The bracket joins a prosthetic finger to the palm frame. Datum: the knuckle axis, x toward the fingertip, z toward the palm.

The finger's root has two ears of 3.2 mm radius, 11.3 mm apart inside and 16.4 outside, on a 3 x 16 mm hardened pin that must sit tight in your part. Straight, its shoulders stand at x 1.2, from z -2.5 to -7.4. Bent 90 degrees, its stop face comes to about x -0.9. Both ends need a stop.

The frame starts at x -12. Its pocket is 8.4 mm wide, with its floor at z -3.6, and runs back to x -31.5. An M3 screw comes through the floor at x -24.

A 0.6 mm braided tendon, pulling up to 120 N, comes from under a pin, at x 12.6, z 2.5, and leaves rearward at z 4.2. A 5 mm coil spring passes behind the axis and must stay there when the finger bends.

Worst load: 20 N backward, 103 mm out. 80 a year.

The backward push sets the material. The straight stop bears only from z -5.2 down, about 6.3 mm from the pin on average. The pin then takes 20 x 103 / 6.3 = 330 N, and presses the two lugs with about 24 MPa. Aluminium 6061 carries that, grips the pin and holds the M3 thread, where nylon would creep. Milling suits 80 a year, and anodising protects the rubbing faces.

The lugs are 2.6 mm thick each, with a 5.6 mm gap between them for the tendon. Behind the gap the tendon runs through a 1.2 mm hole whose mouths are rounded to 1.5 mm, so that it bends over no edge.

On the back, a saddle of 8.4 mm radius, 4.4 mm wide, keeps the spring's centre 10.9 mm from the axis as the finger closes. It therefore always pulls toward open.

The tail is 8 mm wide, with a bevelled end to enter the pocket, and the body's shoulder seats on the frame at x -12.

The part in build123d (millimetres):

```python
"""Knuckle."""

from build123d import *

FIRST = 40
TOP = 5.4
EAR, BARREL, GAP = 3.2, 5.4, 0.25       # hinge radius; half width of the inner barrel; side play
SHOULDER = 0.6                          # the straight stop at the first segment's far end stands this far past its next hinge; the bracket's own straight stop stands at x 1.2
ROOT_METAL = 2.98
LEAD_IN = 0.3
TENDON_HOLE = 1.2
FIRST_SIDE = [(0, 0), (1.2, -2.5), (1.2, -7.4), (10, -7.7), (18, -6.1), (28, -5.3), (FIRST + SHOULDER, -5.2), (FIRST + SHOULDER, 0),
              (38.3, 2), (35.6, TOP), (9.5, TOP), (6.2, 0.9), (2.5, 0.5)]
KNUCKLE_BACK, KNUCKLE_LOW, KNUCKLE_SHOULDER, CHEEK, CHEEK_HALF, CHEEK_TOP = -12, -8, 1.6, -3.6, 7.7, 5.7
STOP_FROM, STOP_RELIEF = -5.2, 0.4      # the straight stop bears only far from the pin
LUG_INNER, LUG_GAP_BACK, LUG_GAP_FLOOR, LUG_GAP_R = 2.8, -4.2, -2, 1.5
GUIDE_R, GUIDE_OVER = 1.5, 1.7          # both mouths of the tendon's guide are rounded like a trumpet's
FINGER_GUIDE = (LUG_GAP_BACK, 4.2)
BEAD = 1.2                              # the closed stops are rounded on top
FINGER_STOP = [(-0.9, 2), (-0.9, CHEEK_TOP)], BEAD      # the face of the closed stop, and the round above it
SADDLE, SADDLE_HALF, SADDLE_NOSE = 8.4, 2.2, 1.5
TAIL_END = -31
TAIL_HALF = 4
TAIL_LOW = -3.6
TAIL_HIGH = 0.8
FINGER_SCREW = -24


def outline(points, radius=0, eyes=(), plane=Plane.XZ):
    """A polygon with rounded corners, and round eyes (x, y, radius) added to it."""
    with BuildSketch(plane) as sketch:
        with BuildLine():
            FilletPolyline(*points, radius=radius, close=True) if radius else Polyline(*points, close=True)
        make_face()
        for x, y, r in eyes:
            with Locations((x, y)):
                Circle(r)
    return sketch.sketch


def rod(x, z, d, y0, y1):
    """A cylinder across the digit."""
    return Solid.make_cylinder(d / 2, y1 - y0, Plane((x, y0, z), z_dir=(0, 1, 0)))


def post(x, y, d, z0, z1):
    return Solid.make_cylinder(d / 2, z1 - z0, Plane((x, y, z0)))


def pin_hole(x, z, d, half):
    """A hole across the digit, with a lead-in at each face."""
    mouths = [Solid.make_cone(d / 2, d / 2 + 2 * LEAD_IN, 2 * LEAD_IN, Plane((x, s * (half - LEAD_IN), z), z_dir=(0, s, 0))) for s in (1, -1)]
    return rod(x, z, d, -half - 1, half + 1).fuse(*mouths)


def knuckle_steps(guide, closed_stop):
    """The bracket from the side, widest first: each half width with the outline that stands so wide."""
    stop, low = FIRST_SIDE[2]
    rectangle = lambda x0, x1, z0, z1, radius=0: outline([(x0, z0), (x1, z0), (x1, z1), (x0, z1)], radius, plane=Plane.XY)
    # cheeks with the straight stop below and the closed stop above
    face, bead = closed_stop
    with BuildSketch() as profile:
        Polygon((CHEEK - 0.9, -1.2), (CHEEK, -4.2), (CHEEK, -6), (-2.5, low), (stop, low), (stop, STOP_FROM), (stop - STOP_RELIEF, STOP_FROM + 1), (stop - STOP_RELIEF, -2),
                *face, (CHEEK, CHEEK_TOP), (CHEEK, 3.2), (CHEEK - 0.9, 1), align=None)
        fillet(profile.vertices().filter_by(lambda v: v.Y < CHEEK_TOP - 1), 0.3)
        fillet(profile.vertices().group_by(Axis.Y)[-1].sort_by(Axis.X)[0], BEAD)
        fillet(profile.vertices().group_by(Axis.Y)[-1].sort_by(Axis.X)[-1], bead)
    cheek = profile.sketch
    with BuildSketch() as cheeks:
        add(cheek)
        Circle(EAR + GAP, mode=Mode.SUBTRACT)
    with BuildSketch() as lugs:
        add([cheek, rectangle(KNUCKLE_BACK, -1, KNUCKLE_LOW, 0)])
        Circle(EAR)
    # tail, with a lead-in for the frame's pocket
    with BuildSketch() as tail:
        add([lugs.sketch, rectangle(KNUCKLE_BACK, -3, -1, KNUCKLE_SHOULDER)])
        Polygon((TAIL_END + 0.6, TAIL_LOW), (-3, TAIL_LOW), (-3, TAIL_HIGH), (TAIL_END + 0.6, TAIL_HIGH), (TAIL_END, TAIL_HIGH - 0.6), (TAIL_END, TAIL_LOW + 0.6), align=None)
    # the tendon's guide, and the saddle round which the return spring lies when the digit is bent
    with BuildSketch() as middle:
        Circle(SADDLE)
        add(rectangle(-3, SADDLE + 1, -SADDLE - 1, LUG_GAP_FLOOR), mode=Mode.INTERSECT)
        fillet(middle.vertices().sort_by(Axis.X)[-1], SADDLE_NOSE)
        front = guide[0] if guide[0] < LUG_GAP_BACK else LUG_GAP_BACK + LUG_GAP_R       # a finger's guide ends at the gap between the lugs
        add([tail.sketch, rectangle(KNUCKLE_BACK, front, 0, guide[1] + GUIDE_OVER + 0.1)])
    return [(CHEEK_HALF, cheeks.sketch), (BARREL, lugs.sketch), (TAIL_HALF, tail.sketch), (SADDLE_HALF, middle.sketch)]


def trumpet(length):
    """The tendon's way through a guide, along x from 0, with the room that the cutter of its mouths takes."""
    r, rim = TENDON_HOLE / 2, TENDON_HOLE / 2 + GUIDE_R
    with BuildPart() as way_through:
        with BuildSketch():
            with BuildLine():
                Polyline((length, rim), (length + 1, rim), (length + 1, 0), (-1, 0), (-1, rim), (0, rim))
                RadiusArc((0, rim), (GUIDE_R, r), -GUIDE_R)
                Line((GUIDE_R, r), (length - GUIDE_R, r))
                RadiusArc((length - GUIDE_R, r), (length, rim), -GUIDE_R)
            make_face()
        revolve(axis=Axis.X)
    return way_through.part


guide = FINGER_GUIDE
closed_stop = FINGER_STOP
screw = FINGER_SCREW

steps, way_through = knuckle_steps(guide, closed_stop), Pos(KNUCKLE_BACK, 0, guide[1]) * trumpet(guide[0] - KNUCKLE_BACK)
with BuildPart() as part:
    for half, side in steps:
        extrude(Plane.XZ * side, amount=half, both=True)
    # open between the two lugs
    with BuildSketch(Plane.XY.offset(LUG_GAP_FLOOR)):
        with Locations((LUG_GAP_BACK, 0)):
            RectangleRounded(20, 2 * LUG_INNER, LUG_GAP_R, align=(Align.MIN, Align.CENTER))
    extrude(amount=12, mode=Mode.SUBTRACT)
    add([way_through, post(screw, 0, 3, TAIL_LOW, TAIL_HIGH), pin_hole(0, 0, ROOT_METAL, BARREL)], mode=Mode.SUBTRACT)

result = part.part
```
